This is the moving platform of a robot's lift (30 a year). From the neck's axis, y to the rear, it joins:
two ball bushes at (±66, 20), with 15 mm bodies hanging down and flanges 32 mm across on top, each with four M3 screws on a 24 mm circle; a lead nut from below at (0, 44), with a 10.2 mm spigot and four M3 on 16 mm; and four M4 posts on top at (±47, -42) and (±47, 22). It also lifts a shell by four lugs, 14 mm wide, that start at x = ±88 for y = -55 and ±86 for y = 36, 8.5 mm inside the shell's wall. A cable pot 56 mm across stands on the axis, with M3 screws at (-43, -8) and (43, 8), and leads enter it from below. A cable clip (M3) hangs at (-32.5, 34), and a 6 mm magnet at (34, 52). A motor stands behind y = 62. The nut pushes up with 80 N at most.

Everything here mounts on one level, so a flat plate does it: 4 mm aluminium 5052, cut by laser.

The body is a 112 x 92 mm frame round a 76 x 58 mm window, through which the leads rise into the pot. Round pads carry the bushes and the nut. Four fingers 12 mm wide reach about 5 mm under the lugs and stay clear of the shell's wall. A short tongue holds the magnet.

The nut loads the rear bar between the posts, 94 mm apart: 80 × 94 / 4 = 1,880 N mm. Through the nut's pilot 22.7 mm of width is left, so the stress is about 31 MPa, against a yield near 160. The nut's flange pushes on the plate from below, so its screws don't carry the lift.

Two rods and two tight bushes would fight each other. The left seat is reamed to 15.02 mm, and the right hole is 15.6 mm, so that bush settles on its own rod before it is tightened.

The part in build123d (millimetres):

```python
"""Carriage plate."""

import math
from build123d import *

HALF_W, WIDEST_Y, SIDE_R = 97.5, -17, 300  # bowed lines, 1.5 inside the shell's wall
LUG_YS = (-55, 36)
LUG_W = 14
ROD_X, ROD_Y = 66, 20
RODS = [(-ROD_X, ROD_Y), (ROD_X, ROD_Y)]
BUSH_D = 15
BUSH_FLANGE = 32
BUSH_PCD = 24
BUSH_FLOAT = 0.6  # the left bush stands in a reamed hole; the right one finds its place on its rod
CARRIAGE_T = 4
CARRIAGE_SIZE, CARRIAGE_WINDOW, CARRIAGE_Y = (112, 92), (76, 58), -4
CARRIAGE_POSTS = [(s * 47, y) for y in (-42, 22) for s in (-1, 1)]
LEAD_Y = 44
NUT_FLANGE = 22
NUT_PCD = 16
NUT_PILOT = 10.3
LIMIT_AT = (34, 52)
MAGNET_D = 6
CLIP_REACH = 11.5
CLIP_AT = (-44, 34)
CLIP_SCREW_AT = (CLIP_AT[0] + CLIP_REACH, CLIP_AT[1])
POT_SCREWS = [(-43, -8), (43, 8)]
HORN_PCD = 12
ROTATE_PCD = 37
WHEEL_PCD = 26
SHAKE_PCD = 26.5
CLEAR = {2: 2.4, 2.2: 2.6, 2.5: 2.9, 3: 3.4, 4: 4.5}  # ISO 273, medium
FIT, BREAK = 0.02, 0.3  # play of the left bush in its reamed seat; lead-in of that seat
DOWN = (Align.CENTER, Align.CENTER, Align.MAX)


def ring_of(d, count, first=0, at=(0, 0)):
    """Places on a pitch circle."""
    turns = [math.radians(first + 360 * k / count) for k in range(count)]
    return [(at[0] + d / 2 * math.cos(t), at[1] + d / 2 * math.sin(t)) for t in turns]


YOKE_SCREWS, HORN_SCREWS, WHEEL_SCREWS, NECK_SCREWS, NUT_HOLES = (ring_of(d, 4, 45) for d in (SHAKE_PCD, HORN_PCD, WHEEL_PCD, ROTATE_PCD, NUT_PCD))
BUSH_HOLES = ring_of(BUSH_PCD, 4, 45)


def level(z, up=1):
    """A level plane that looks up or down; x and y keep their sense on the first, y is mirrored on the second."""
    return Plane(origin=(0, 0, z), x_dir=(1, 0, 0), z_dir=(0, 0, up))


def led_in(plane, places, d):
    """Chamfers the mouths of holes in the face that lies in the plane."""
    with Locations(plane), Locations(*places):
        Cone(d / 2, d / 2 + BREAK, BREAK, align=DOWN, mode=Mode.SUBTRACT)


def round_holes(*tables):
    """Round holes in the sketch that is open, from tables of diameter: places."""
    for table in tables:
        for d, places in table.items():
            with Locations(*places):
                Circle(d / 2, mode=Mode.SUBTRACT)


def side_x(y, grow=0):
    """Half the width between the bowed lines at y."""
    return HALF_W - SIDE_R + math.sqrt((SIDE_R + grow) ** 2 - (y - WIDEST_Y) ** 2)


BUSH_SCREWS = [(rod_x + x, rod_y + y) for rod_x, rod_y in RODS for x, y in BUSH_HOLES]
NUT_SCREWS = [(x, LEAD_Y + y) for x, y in NUT_HOLES]
CARRIAGE_TAPS, CARRIAGE_REAMED = {3: [CLIP_SCREW_AT] + BUSH_SCREWS + POT_SCREWS}, {BUSH_D + FIT: RODS[:1]}
CARRIAGE_DRILLED = {CLEAR[3]: NUT_SCREWS, NUT_PILOT: [(0, LEAD_Y)], MAGNET_D + 0.1: [LIMIT_AT]}

with BuildPart() as plate:
    with BuildSketch():
        with Locations((0, CARRIAGE_Y)):
            RectangleRounded(*CARRIAGE_SIZE, 8)
        with Locations((0, LEAD_Y)):
            Circle(NUT_FLANGE / 2 + 3)
        with Locations(*RODS):
            Circle(BUSH_FLANGE / 2 + 1)
        for side in (-1, 1):  # four fingers under the shell's lugs
            for (x, y), lug_y in zip((CARRIAGE_POSTS[1], RODS[1]), LUG_YS):
                SlotArc(Edge.make_line((side * x, y), (side * (side_x(lug_y) - 1 - LUG_W / 2), lug_y)), LUG_W - 2)
        with Locations((LIMIT_AT[0], LIMIT_AT[1] - 8)):  # tongue for the magnet
            SlotCenterToCenter(16, MAGNET_D + 5, rotation=90)
        with Locations((0, CARRIAGE_Y)):
            RectangleRounded(*CARRIAGE_WINDOW, 10, mode=Mode.SUBTRACT)
        round_holes(CARRIAGE_TAPS, CARRIAGE_REAMED, CARRIAGE_DRILLED, {CLEAR[4]: CARRIAGE_POSTS, BUSH_D + BUSH_FLOAT: RODS[1:]})
    extrude(amount=CARRIAGE_T)
    led_in(level(CARRIAGE_T), RODS[:1], BUSH_D + FIT)

result = plate.part
```
